This is the level arm that carries a touchscreen over a theatre cart. It joins two upright pivots, 225 mm apart.

At the first, a hollow 25 mm steel spindle with a 15 mm bore enters from below and must be gripped over 18 mm, where it is 25.07 mm across for a press fit. At the second, the arm is the housing. From its top face down, it takes a bush 29 mm outside and 30 long, and a spindle that reaches 42 mm deep. A 10 mm friction plug acts on that spindle 16 mm down, pointing away from the first pivot, pushed by an M12 set screw. A 10 mm stop pin enters 36.5 mm down, at right angles to the arm.

Three 3.5 mm leads with a 12 mm plug come up through the first spindle and leave upward before the second pivot. They must be hidden and replaceable. A dust cap 45 mm across, pressed in by a 22.07 mm spigot, shuts the top of the first pivot. The load is 98 N, up to 79 mm beyond the second pivot. It is wiped daily; 250 a year.

Both pivots need accurate bores square to the same faces, so the arm is one piece, milled from 6061-T6 flat bar in two set-ups on a five-axis machine.

The second spindle sets the height: it reaches 42 mm down, and the ends are 45.5 mm high. That end is 56 mm across, which leaves 13.5 mm of wall round the 29 mm bore, enough for 12.5 mm of M12 thread. The first hub is 45 mm across.

The link between them is 25 mm wide and 35 high. A channel open at the top, 14 mm wide and 22 deep, lets the 12 mm plug be drawn through, and a recess takes a flush lid held by one M3 screw at its far end and by the rim of the dust cap at the first hub. A closed bore would look the same but couldn't be opened to change a lead.

At the first pivot the load gives 98 x 0.304 = 30 N m. On the channelled section, about 2,480 mm³, that is 12 MPa. Radii of 8 mm blend the link into both ends.

CAD program (CadQuery, mm):

```python
"""Swing arm."""

import cadquery as cq

PITCH = {3: 0.5, 4: 0.7, 5: 0.8, 6: 1.0, 8: 1.25, 12: 1.75}
CORE = {3: 2.5, 4: 3.3, 5: 4.2, 6: 5.0, 8: 6.8, 12: 10.2}
BLIND = {3: 8, 4: 10}  # usual depths
ARM_L = 225
ARM_POST_D = 56
HUB_D = 45
HUB_H = 45.5
LINK_W = 25
LINK_H = 35
LINK_BLEND = 8
CHANNEL_W, CHANNEL_H, CHANNEL_END, LID_W, LID_T, LID_X, LID_SCREW_X, CHAMBER_D = 14, 22, 176, 20, 1.5, (14, 194), 186, 22
SPINDLE_D = 25
SPINDLE_GRIP = 18
PIN_PRESS = 0.03
SEAT_D = 29
DRAG_DEPTH = 16
DRAG_SCREW = 12
DRAG_THREAD = 12.5
STOP_D = 10
STOP_DEPTH = 36.5


def tapped(d, depth):
    """A blind thread that runs down from z = 0, and the three pitches of core hole under it."""
    core = cq.Workplane("XY").circle(CORE[d] / 2).extrude(-(depth + 3 * PITCH[d]))
    return cq.Workplane("XY").circle(d / 2).extrude(-depth).union(core)


def housing_bores(height):
    """What a joint's housing loses, down from its top face: the bush seat, and the holes for drag and stop."""
    wall = (ARM_POST_D - SEAT_D) / 2
    over = 1  # the side holes' tools start this far outside the housing
    seat = (
        cq.Workplane("XZ")
        .polyline([(0, 0), (SEAT_D / 2 + 0.5, 0), (SEAT_D / 2, -0.5), (SEAT_D / 2, -height), (0, -height)])
        .close()
        .revolve(360, (0, 0), (0, 1))
    )
    drag = cq.Workplane("YZ", origin=(ARM_POST_D / 2 + over, 0, -DRAG_DEPTH))
    stop = cq.Workplane("XZ", origin=(0, ARM_POST_D / 2 + over, -STOP_DEPTH))
    return (
        seat
        .union(drag.circle(DRAG_SCREW / 2).extrude(-(DRAG_THREAD + over)))
        .union(drag.circle(CORE[DRAG_SCREW] / 2).extrude(-(wall + 2 + over)))
        .union(stop.circle((STOP_D - PIN_PRESS) / 2).extrude(wall + 2 + over))
    )


def post(z, height):
    """The housing's cylinder at the arm's end, its seam toward the link and clear of the side holes."""
    plane = cq.Plane(origin=(ARM_L, 0, z), xDir=(-1, 0, 0), normal=(0, 0, 1))
    return cq.Workplane(plane).circle(ARM_POST_D / 2).extrude(height)


def arm():
    base = cq.Workplane("XY", origin=(0, 0, HUB_H - LINK_H))
    return (
        base.circle(HUB_D / 2).extrude(LINK_H)
        .union(base.box(ARM_L, LINK_W, LINK_H, centered=(False, True, False)))
        .union(post(HUB_H - LINK_H, LINK_H))
        .edges("|Z")
        .filter(lambda e: abs(abs(e.Center().y) - LINK_W / 2) < 0.01)
        .fillet(LINK_BLEND)
    )


def pocket(x0, x1, width, depth):
    """A round-cornered pocket along the arm, down from its top face."""
    return (
        cq.Workplane("XY", origin=(x0, 0, HUB_H - depth))
        .box(x1 - x0, width, depth, centered=(False, True, False))
        .edges("|Z")
        .fillet(5)
    )


r = SPINDLE_D / 2
spindle_bore = (
    cq.Workplane("XZ")
    .polyline([
        (0, 0), (r + 0.5, 0), (r, 0.5), (r, SPINDLE_GRIP),
        (CHAMBER_D / 2, SPINDLE_GRIP), (CHAMBER_D / 2, HUB_H), (0, HUB_H),
    ])
    .close()
    .revolve(360, (0, 0), (0, 1))
)

part = (
    arm()
    .union(cq.Workplane("XY").circle(HUB_D / 2).extrude(HUB_H))
    .union(post(0, HUB_H))
    .cut(spindle_bore)
    .cut(housing_bores(HUB_H).translate((ARM_L, 0, HUB_H)))
)

# Cable channel under a flush lid
part = (
    part
    .cut(pocket(0, CHANNEL_END, CHANNEL_W, CHANNEL_H))
    .cut(pocket(LID_X[0], LID_X[1], LID_W, LID_T))
    .cut(tapped(3, BLIND[3]).translate((LID_SCREW_X, 0, HUB_H - LID_T)))
)

result = part
```
